Background: the round wall of an electric furnace is laid in courses of twelve bricks. This is the plain brick of its hot face, which also carries the heater.

Measured from the furnace's axis and the brick's underside:
- Heater: a ribbon hung in a flat plane before the brick in all courses but the lowest, its back 645 mm from the axis, at up to 750 °C. It needs at least 8 mm of air behind it.
- It hangs on five ceramic pins, 12 mm thick, cemented into the brick at least 50 mm deep. They stand 155 mm up, at the middle and 72 and 144 mm to each side. Each carries under 1 N.
- Behind: a second brick layer with a curved face of 772 mm radius.
- Courses repeat every 184 mm. All mortar joints are 2 mm.
- The wall should store little heat.
- 1,850 a year.

Light firebrick stands 750 °C, stores little heat and is soft enough to saw and drill, so each brick is cut from a slab without a mould.

The ribbon hangs in a plane, so the hot face is flat too, 655 mm from the axis. That leaves an even 10 mm of air behind the ribbon; a curved face would change the gap along the brick. The back follows a 770 mm radius, for the mortar. The brick is thus 115 mm thick in the middle. Its sides are cut to a 30° sector less 1 mm each, and it is 182 mm high.

The five holes are 12.2 mm wide, for a film of cement, and 55 mm deep. About 45 mm of brick remains behind the outermost holes, and 20 mm above each one.

The part in FreeCAD (millimetres):

```python
"""Wall brick."""

import math

import FreeCAD as App
import Part
from FreeCAD import Vector

MORTAR, BRICKS = 2, 12
BRICK_ANGLE = 360 / BRICKS
HOT_FACE_R = 655
WALL_R = 770
COURSE_H = 184
BRICK_H = COURSE_H - MORTAR
RIBBON_T = 1.3
WAVE_PITCH = 18
WAVE_LEG = 134
WAVE_Z = 19
PIN_D = 12
PIN_PITCH = 4 * WAVE_PITCH
PIN_DEPTH = 55
PIN_Y = [k * PIN_PITCH for k in range(-2, 3)]
PIN_Z = WAVE_Z + WAVE_LEG + (WAVE_PITCH - RIBBON_T - PIN_D) / 2
X = Vector(1, 0, 0)


def wall_block():
    """A block of a ring about +x, less its mortar joints; its hot face is plane."""
    half = math.radians(BRICK_ANGLE / 2)
    hot_y = (HOT_FACE_R * math.sin(half) - MORTAR / 2) / math.cos(half)
    corner = half - math.asin(MORTAR / 2 / WALL_R)
    outer_x, outer_y = WALL_R * math.cos(corner), WALL_R * math.sin(corner)

    sides = Part.makePolygon([
        Vector(outer_x, outer_y, 0),
        Vector(HOT_FACE_R, hot_y, 0),
        Vector(HOT_FACE_R, -hot_y, 0),
        Vector(outer_x, -outer_y, 0),
    ])
    back = Part.Arc(
        Vector(outer_x, -outer_y, 0),
        Vector(WALL_R, 0, 0),
        Vector(outer_x, outer_y, 0),
    ).toShape()
    profile = Part.Face(Part.Wire(sides.Edges + [back]))
    return profile.extrude(Vector(0, 0, BRICK_H))


holes = [
    Part.makeCylinder((PIN_D + 0.2) / 2, PIN_DEPTH, Vector(HOT_FACE_R, y, PIN_Z), X)
    for y in PIN_Y
]

result = wall_block().cut(holes)
Part.show(result)
```
